When a harvester head knocks against a standing tree, an open roll arm can be driven past its normal end of travel, and this part must catch it. It hangs from the underside of a 9.53 mm plate, where two M8 x 20 screws come down through 9 mm holes with 2.5 mm washers under their heads. From the head's upright axis, with x outward and y to the rear, the screws are at x 191 and 217 mm, y -112. Fully open, the arm's edge comes to y -87 at x 230, between 13.5 and 23 mm below the plate, and moves toward y = 0. In normal work the cylinder stops the arm first. The size of a knock isn't known. Each head needs two, so 300 a year.

Nothing touches this part in normal work, so it can be simple and replaceable. It is an angle of 7.94 mm mild steel, laser-cut and bent once with a 12 mm inside radius. A hard knock should bend it before it breaks, and two screws free it.

The upright leg hangs down 50 mm and so covers the arm's whole edge. Its front face lies at y -80.9. With the bend's radius counted, the arm has about 4 mm of free travel beyond its normal end, enough to stay clear in work. The part is 52 mm wide, from x 178 to 230, so it meets the arm near its outer end, where the lever is long.

Both holes are tapped M8 through the full thickness. After plate and washer the screws have 8 mm left, which fills the thread, and no nuts are needed in the arm's way.

The part in build123d (millimetres):

```python
"""Arm stop. Catches a knock on the open roll arm; in work the cylinder reaches its own end first.

Drawn upside down: z = 0 is the face against the plate, and the leg rises from it. x runs to the rear from the front edge, which lies at the head's y -126; y runs across the part from its middle, at the head's x 204.
"""

import math
from collections import namedtuple
from build123d import *

T8 = 7.94
STOP_X, STOP_W, STOP_SCREWS_X, STOP_SCREW_Y, STOP_FRONT, STOP_BACK, STOP_DROP, STOP_BEND = 204, 52, (191, 217), -112, -126, -73, 50, 12


class Bend(namedtuple("Bend", "start angle radius thickness")):
    """A bend across a blank, from x = start on; a positive angle folds up."""

    @property
    def k(self):
        return 0.38 if self.radius <= self.thickness else 0.43 if self.radius <= 3 * self.thickness else 0.5

    @property
    def end(self):
        return self.start + math.radians(abs(self.angle)) * (self.radius + self.k * self.thickness)


def develop(path, thickness):
    """The length of the blank, and its bends, for a strip whose left face follows path (x, y, radius of that face)."""
    headings = [math.atan2(b[1] - a[1], b[0] - a[0]) for a, b in zip(path, path[1:])]
    reach, setback, bends = 0, 0, []
    for k, corner in enumerate(path[1:-1]):
        angle = (math.degrees(headings[k] - headings[k + 1]) + 180) % 360 - 180
        tangent = corner[2] * math.tan(math.radians(abs(angle) / 2))
        start = reach + math.dist(path[k][:2], corner[:2]) - setback - tangent
        bends.append(Bend(start, angle, corner[2] - thickness * (angle > 0), thickness))
        reach, setback = bends[-1].end, tangent
    return reach + math.dist(path[-2][:2], path[-1][:2]) - setback, bends


def flats(bends):
    """Where each flat of a blank lies once it is bent."""
    places = [Location()]
    for bend in bends:
        hinge = Pos(bend.start, 0, bend.radius + bend.thickness if bend.angle > 0 else -bend.radius)
        places.append(places[-1] * hinge * Rot(0, -bend.angle, 0) * hinge.inverse() * Pos(bend.start - bend.end, 0, 0))
    return places


def fold(blank, bends):
    """Extrudes the flats of a blank and revolves its bends."""
    far, thickness = 3000, bends[0].thickness
    band = lambda a, b: blank & Face(Wire.make_polygon([(a, -far), (b, -far), (b, far), (a, far)]))
    for place, a, b in zip(flats(bends), [-far, *(bend.end for bend in bends)], [*(bend.start for bend in bends), far]):
        extrude([place * face for face in band(a, b).faces()], thickness, dir=Plane(place).z_dir)
    for place, bend in zip(flats(bends), bends):
        box = band(bend.start + 0.1, bend.end - 0.1).bounding_box()
        section = Face(Wire.make_polygon([(bend.start, y, z) for y, z in ((box.min.Y, 0), (box.max.Y, 0), (box.max.Y, thickness), (box.min.Y, thickness))]))
        hinge = Axis((bend.start, 0, bend.radius + thickness if bend.angle > 0 else -bend.radius), (0, -math.copysign(1, bend.angle), 0))
        revolve(place * section, hinge.located(place), abs(bend.angle))


STOP_PATH = [(STOP_FRONT, 0), (STOP_BACK, 0, STOP_BEND + T8), (STOP_BACK, -STOP_DROP)]
STOP_L, STOP_BENDS = develop(STOP_PATH, T8)
STOP_HOLES = [(STOP_SCREW_Y - STOP_FRONT, x - STOP_X) for x in STOP_SCREWS_X]


def arm_stop_blank():
    with BuildSketch() as blank:
        RectangleRounded(STOP_L, STOP_W, 6, align=(Align.MIN, Align.CENTER))
        with Locations(*STOP_HOLES):
            Circle(8 / 2, mode=Mode.SUBTRACT)
    return blank.sketch


with BuildPart() as piece:
    fold(arm_stop_blank(), STOP_BENDS)

result = piece.part
```
